- The rear wing of a toy racing car: it gives the car its racing look and ties the tops of two side uprights together.
- Datum: middle of the wing's leading edge; x runs back along the wing, y to the side.
- Each upright is 3 mm thick, centred at y = ±24.7. Its straight top edge supports the wing from below at 21° to the floor.
- A tab on each upright stands square to the wing at x = 13. It is 10 mm long in x, 3 mm thick and 3 mm high.
- Uprights and wing are cut from the same batch of MDF, which measures 2.8 to 3.2 mm. The tabs' thickness and height follow it, and the uprights' middles move with it: y = ±25.0 at 2.8 mm, ±24.4 at 3.2 mm.
- The car may be 110 mm wide overall.
- Children will lift the car by the wing: 1.3 N in all.
- It goes on by hand and must come off again without tools.
- Indoor use. One per car, 10,000 a year.

Two tabs 3 mm high suit a 3 mm board: they fill its thickness and end flush with the top. MDF cut by laser needs no tool at this volume, and its slots can follow the measured board.

Each slot is 9.9 × 2.9 mm, 0.1 mm smaller than its tab both ways, so friction holds the wing and a pull frees it. Whether that grip survives repeated lifting by the wing has to be tested.

The span is 95 mm, inside the 110 mm limit, and the chord is 44 mm. Outer corners are rounded to 2 mm for small hands.

For the racing look, two chevron windows leave a lozenge in the middle, and four slanted slits open each tip. The windows end 5 mm short of the slots, which leaves solid wood around the joints. The strips between the slits are only about 1.4 mm wide and are the first thing that rough handling will break.

CAD program (CadQuery, mm):

```python
"""Wing."""

import cadquery as cq

SHEET = 3  # as measured on each batch, 2.8 to 3.2; the slots' width and place follow it
JOINT_GRIP = 0.1  # slots are so much smaller than what goes into them
SLOT_W = SHEET - JOINT_GRIP
WHEEL_Y = 33  # from the car's middle to the open inner end of each rear wheel
BOSS_OUT = 3.4  # the wheel's boss reaches so far inward from there
SIDE_PLAY = 0.4  # left free on the axle outside each upright
REAR_RINGS = 1  # spacer rings, one sheet thick, between each upright and the boss
BOSS_Y = WHEEL_Y - BOSS_OUT
REAR_WAIST = BOSS_Y - SIDE_PLAY - (REAR_RINGS + 1) * SHEET  # the uprights' inner faces
WING_TAB_W = 10
WING_OUTLINE = [(0, 35.5), (15, 47.5), (44, 47.5), (44, 39.5), (31.5, 33.5), (44, 0)]
WING_CORNER_R = 2
WING_SLOT_X = 13
FRONT_CHEVRON = [(3.5, 0), (12, 18), (17.5, 18), (10, 0)]
REAR_CHEVRON = [(30, 0), (22, 18), (28.5, 18), (36, 0)]
GILL = [(4.5, 34.5), (14, 43), (18.2, 43), (8.7, 34.5)]
GILL_PITCH = 6.3
GILLS = 4


def both_sides(half):
    """The whole outline from its right half."""
    return half + [(x, -y) for x, y in reversed(half) if y]


def left(outline):
    return [(x, -y) for x, y in reversed(outline)]


def plate(outline):
    """A polygon, one sheet thick."""
    return cq.Workplane("XY").polyline(outline).close().extrude(SHEET)


wing = plate(both_sides(WING_OUTLINE)).edges("|Z").fillet(WING_CORNER_R)

for chevron in (FRONT_CHEVRON, REAR_CHEVRON):
    wing = wing.cut(plate(both_sides(chevron)))

for k in range(GILLS):
    for gill in (GILL, left(GILL)):
        wing = wing.cut(plate(gill).translate((k * GILL_PITCH, 0, 0)))

slots = (
    cq.Workplane("XY")
    .pushPoints([(WING_SLOT_X, side * (REAR_WAIST + SHEET / 2)) for side in (1, -1)])
    .rect(WING_TAB_W - JOINT_GRIP, SLOT_W)
    .extrude(SHEET)
)
wing = wing.cut(slots)

result = wing
```
